A variable vacuum capacitor in an RF matching box is adjusted by hand through an earthed coupling. The capacitor's own shaft can be live, so the link between the two must turn it and insulate it.

Distances are from the capacitor's flange, along the axis.
- Capacitor shaft: 6 mm diameter, ending at 20 mm, with a flat 0.5 mm deep over its last 10 mm.
- Coupling: an 8 mm bore clamp hub from 30 to 41 mm. A sliding disc begins at 41 mm and must stay free.
- Voltage: 310 V rms at 13.56 MHz. Keep at least 10 mm between the capacitor's shaft and the coupling.
- Torque: 0.5 N m either way, without slip. Stops on the spindle side keep forced torque away.
- Room: live metal fills the first 4 mm. Screws and their washers leave a 31 mm circle up to 8 mm.
- Air inside the case up to 50 °C.
- 400 a year, one design for both capacitors.

The link has to carry 0.5 N m and hold off 310 V rms, so it is turned from solid PEEK, with no metal core to bridge the gap.

The 22 mm hub has a 6 mm bore, 15 mm deep. The capacitor's shaft enters it by 13 mm and stops 10 mm short of the coupling. At 440 V peak that is 44 V per millimetre.

A set screw on the flat drives the capacitor without slip. Its M3 hole is 7.5 mm from the hub's end, which puts it over the flat. The hub's wall is 8 mm thick, so an 8 mm screw gets 7.5 mm of thread in the plastic and still ends below the surface.

The other end is 7.95 mm in diameter for the coupling's 8 mm bore, and 14 mm long. It fills the 11 mm clamp hub, ends level with it, and keeps the large hub 3 mm away. At 0.5 N m its shear stress is 16 × 500 / (π × 7.95³) = 5 MPa.

CAD program (CadQuery, mm):

```python
"""Insulating shaft. z = 0 is the large hub's open end, 7 mm from the capacitor's flange; z runs toward the coupling."""

import cadquery as cq

JOURNAL = 8
PLAY = 0.05
CROSS_Z = 7.5
PLASTIC_HUB = 22
SET_SCREW = 3
SHAFT, SHAFT_BORE, INSULATOR_L, INSULATOR_HUB = 6, 15, 34, 20
CHAMFER = 0.4

hub = cq.Workplane("XY").circle(PLASTIC_HUB / 2).extrude(INSULATOR_HUB).edges("%CIRCLE").chamfer(CHAMFER)

journal = (
    cq.Workplane("XY")
    .workplane(offset=INSULATOR_HUB)
    .circle((JOURNAL - PLAY) / 2)
    .extrude(INSULATOR_L - INSULATOR_HUB)
    .faces(">Z")
    .edges()
    .chamfer(CHAMFER)
)

bore = cq.Workplane("XY").circle(SHAFT / 2).extrude(SHAFT_BORE)

set_screw_hole = cq.Workplane("YZ", origin=(0, 0, CROSS_Z)).circle(SET_SCREW / 2).extrude(PLASTIC_HUB)

shaft = hub.union(journal).cut(bore).cut(set_screw_hole)

result = shaft
```
